Three upright shafts move a laboratory shaker's platform in a circle. One part must hold them and the motor, and steady the 6.5 kg instrument with its weight. Sizes in mm from mid-case at bench level.
- Parallel shafts at (0, 10.5) and (±45, 78.5), each in two 6000 bearings (10 × 26 × 8) preloaded with 220 N. The shaft's shoulder stands on the upper bearing at z = 49.5.
- At 1,800 rpm a weight on the front shaft pulls with 231 N, turning with it. The rocking load lifts with up to 74 N.
- Motor at (0, 78.5), shaft down: 42 wide, 21 high, pilot 14, M3 screws at (±12, ±12), 4 of belt take-up along x.
- Weights sweep above z = 53. Below z = 22 turn the pulleys and, round the front shaft, a weight of 47.5 radius.
- Steel floor at z = 11, with M4 screws at (±57, −6.5) and (±24, 115).
- Three earth wires (mains inlet, power supply, platform) under two M4 screws.
- 1,500 a year.

Weight is wanted here, and low down. Sand-cast iron gives about 136 cm³ × 7.2 g = 1 kg between 11 and 52 mm above the bench, and it grows with heat much as the steel bearing rings do, so their press fit lasts.

A 6 mm plate joins three wells of 36 mm. Each well is bored from below to one diameter, 25.985 mm, and all three in one set-up, so the shafts stand parallel. The outer rings are pressed in because the load turns with the shaft and would make a loose ring creep. The bearings sit 18 mm apart between centres. A groove takes a circlip under the upper bearing, so the platform's weight does not hang on the press fit; a 2.5 mm ledge above holds against lift.

Four legs, 12.5 mm high, make room for pulleys and lower weight. The front legs clear that weight's sweep by 4 mm. The motor's pilot and screws sit in slots 4 mm longer than their width, for belt tension. Drafts of 2 to 3° let the pattern leave the sand.

The model, in build123d:

```python
"""Drive base."""

from build123d import *

SOLE_Z = 11


def pairs(*places):
    """Each place and its mirror image."""
    return [(side * x, *rest) for x, *rest in places for side in (-1, 1)]


STACK_Y, BLOCK_TOP, BLOCK_H = 35, 160.5, 34
PLATE = (140, 92, 10)
PELTIER = (40, 40, 4)
SINK = (116, 116, 6)
POST_H = 30
PLATE_TOP = BLOCK_TOP - BLOCK_H
PLATE_Z = PLATE_TOP - PLATE[2]
SINK_TOP = PLATE_Z - PELTIER[2]
THROW, CRANKS = 1.5, [(-45, 45), (0, -23), (45, 45)]  # crank pins, from the middle of the stack; the belt drives the first
SHAFTS = [(x, STACK_Y + y - THROW) for x, y in CRANKS]
RACE = 26
RACE_W = 8
SPACER_H = 8.8
LEDGE_D = 22
LEDGE_T = 2.5
CLIP_T, CLIP_GROOVE, CLIP_Z = 1.2, (27.2, 1.3), RACE_W + SPACER_H  # circlip DIN 472 26 x 1.2: the upper bearing stands on it and carries the stack
SEAT = RACE - 0.015
PIN_RACE_W = 11
PIN_SEAT_DEPTH = 9
PLATFORM = (120, 116, 12)
LEAD_IN = 0.8
STEP_H = 1
RIM_H = 2.5
COLLAR_H = 8.5
SEAT_DEPTH = CLIP_Z + CLIP_T + RACE_W
PLATFORM_Z = SINK_TOP - SINK[2] - POST_H - PLATFORM[2]
PIN_Z = PLATFORM_Z + PIN_SEAT_DEPTH - PIN_RACE_W
WEIGHT_Z = PIN_Z - STEP_H - COLLAR_H
SHAFT_Z = WEIGHT_Z - RIM_H - STEP_H
BASE_Z = SHAFT_Z - SEAT_DEPTH
BASE_SIDE, BASE_T, WELL_BOSS = [(68, -17.5, 11), (68, 84, 20), (30, 126, 11)], 6, 36
LEGS, LEG_D = pairs((57, -6.5), (24, 115)), 16
MOTOR_Y = SHAFTS[0][1]
MOTOR_D = 42
MOTOR_PILOT = 14
MOTOR_PAD = 7
MOTOR_HOLES, TAKE_UP, SLOT_W = pairs((12, -12), (12, 12)), 4, (MOTOR_PILOT + 0.2, 3.4)  # the motor slides in slots to tension the belt
EARTHS = [(8, 112), (-56, 22)]
UP = (Align.CENTER, Align.CENTER, Align.MIN)


def prism(size, radius, z, height, taper=0, at=((0, 0),), mode=Mode.ADD):
    """A rounded rectangle, or a circle of that diameter, extruded from z at each place; with taper it narrows on its way."""
    with BuildPart() as one:
        with BuildSketch():
            RectangleRounded(*size[:2], radius) if radius else Circle(size / 2)
        extrude(amount=abs(height))
        if taper:
            draft(one.faces().filter_by(Axis.Z, reverse=True), Plane.XY, taper)
    add([Pos(x, y, z) * Rot(X=180 * (height < 0)) * one.part for x, y in at], mode=mode)


def holes(d, z, depth, at=((0, 0),)):
    prism(d, 0, z, depth, at=at, mode=Mode.SUBTRACT)


def both_sides(right):
    """Corners up the right side, and their mirror images down the left."""
    return [*right, *[(-x, *rest) for x, *rest in right[::-1]]]


def rounded(corners):
    """A face from its corners: x, y and radius."""
    with BuildSketch() as outline:
        Polygon(*[(x, y) for x, y, radius in corners], align=None)
        for x, y, radius in corners:
            if radius:
                fillet(outline.vertices().sort_by_distance((x, y, 0))[0], radius)
    return outline.face()


def base_casting(stock=0):
    """The drive base before its holes, with so much stock on the faces that are machined. The plate's underside is at 0."""
    outline = rounded(both_sides(BASE_SIDE))
    with BuildPart() as base:
        extrude(outline, BASE_T, dir=(0, 0, 1))
        draft(base.faces().filter_by(Axis.Z, reverse=True), Plane.XY, 2)
        prism(WELL_BOSS, 0, BASE_T, SEAT_DEPTH + LEDGE_T - BASE_T + stock, 2, SHAFTS)
        prism(LEG_D, 0, 0, SOLE_Z - BASE_Z - stock, 3, LEGS)
        fillet(base.edges().filter_by(lambda edge: edge.is_closed).filter_by_position(Axis.Z, -0.1, BASE_T + 0.1), 2)
        prism(MOTOR_D + 2, 0, BASE_T, MOTOR_PAD - BASE_T + stock, 3, [(0, MOTOR_Y)])
    return base.part


casting = base_casting()
with BuildPart() as base:
    add(casting)
    holes(SEAT, 0, SEAT_DEPTH, SHAFTS)
    holes(CLIP_GROOVE[0], CLIP_Z, CLIP_GROOVE[1], SHAFTS)
    with Locations(*SHAFTS):
        Cone(SEAT / 2 + LEAD_IN, SEAT / 2, LEAD_IN, align=UP, mode=Mode.SUBTRACT)
    holes(LEDGE_D, 0, SEAT_DEPTH + LEDGE_T, SHAFTS)
    with BuildSketch(), Locations((0, MOTOR_Y)):
        SlotCenterToCenter(TAKE_UP, SLOT_W[0])
        with Locations(*MOTOR_HOLES):
            SlotCenterToCenter(TAKE_UP, SLOT_W[1])
    extrude(amount=MOTOR_PAD, mode=Mode.SUBTRACT)
    holes(4, SOLE_Z - BASE_Z, 12, LEGS)
    holes(4, 0, BASE_T, EARTHS)

result = base.part
```
